The inlet of a small ultra-high-vacuum pump has a loose bolt ring. This part sits in it and makes the seal. Depths count from the flange's mating face.

- **Gasket:** copper, 48.15 x 37 x 2 mm. The CF40 knife is 41.9 mm across, its tip 0.65 mm deep, its outer flank at 20°. The opposite flange has the same knife and stops 0.3 mm away.
- **Bolt ring:** 48.3 mm bore, 7.5 mm deep, then 43 mm. It slides on from behind, over the neck, and must turn to any bolt angle.
- **Neck:** stainless tube, 42 mm outside and 39 mm inside, ending 4.5 mm deep. The joint is permanent and traps no gas on the vacuum side.
- **Load:** 78 N acting 92 mm behind the face, plus 50 N sideways at 229 mm.
- **Environment:** 1e-11 mbar, baked at 350 °C.
- **Shop:** lathes without a face-grooving tool.
- **Quantity:** 1,500 a year.

A knife at the bottom of a recess needs a face-grooving tool. This ring is only 48.2 mm across, so the 20° flank runs out at its rim and an ordinary tool cuts it. The bolt ring supplies the recess wall.

With the faces 0.3 mm apart, the tips stand 0.3 + 2 x 0.65 = 1.6 mm apart. Each bites 0.2 mm into the 2 mm gasket.

I turn it from 304, which welds to the neck and bears the bake. A socket of 42.3 mm, 3 mm deep, locates the tube, even if it isn't quite round. Both bores are 39 mm, so the seam lies flush inside, 4.5 mm from the face. An outside bead would foul the bolt ring, which has only 0.5 mm of room round the tube. The seam carries about 18 N·m, or 10 MPa over the tube's full wall.

The bolt ring can hang 0.5 mm off centre. A taper at the back, 0.6 mm deep and 2 mm long, leads it on.

The model, in CadQuery:

```python
"""Knife ring."""

from math import radians, tan
import cadquery as cq

# CF40
RECESS, KNIFE, TUBE, SEAT, LEAD = 48.3, 41.9, 42, 7.5, 0.6
KNIFE_TIP, KNIFE_FLOOR, KNIFE_BACK, KNIFE_ANGLE = 0.65, 1.2, 0.2, 20
LEAD_L = 2  # the taper that leads a bolt ring onto its insert
WELD_PLAY = 0.3
SEAT_PLAY = 0.1
NECK_WALL, NECK_STOP = 1.5, 4.5
NECK_BORE = TUBE - 2 * NECK_WALL


def knife_line():
    """The sealing face as (r, z), from the recess wall over the knife edge to the floor."""
    root = KNIFE_TIP + (RECESS - KNIFE) / 2 * tan(radians(KNIFE_ANGLE))
    return [(RECESS / 2, -root), (KNIFE / 2, -KNIFE_TIP), (KNIFE / 2 - KNIFE_BACK, -KNIFE_FLOOR)]


def knife_recess():
    return (
        cq.Workplane("XZ")
        .polyline([(0, 0), (0, -KNIFE_FLOOR), *reversed(knife_line()), (RECESS / 2, 0)])
        .close()
        .revolve(360, (0, 0, 0), (0, 1, 0))
    )


def knife_insert():
    """A head with the knife edge; the flange's face is z = 0."""
    r = (RECESS - SEAT_PLAY) / 2
    return (
        cq.Workplane("XZ")
        .polyline([(0, 0), (r, 0), (r, LEAD_L - SEAT), (r - LEAD, -SEAT), (0, -SEAT)])
        .close()
        .revolve(360, (0, 0, 0), (0, 1, 0))
        .cut(knife_recess())
    )


# CF40 rotatable insert
result = (
    knife_insert()
    .faces("<Z")
    .workplane()
    .cboreHole(NECK_BORE, TUBE + WELD_PLAY, SEAT - NECK_STOP)
)
```
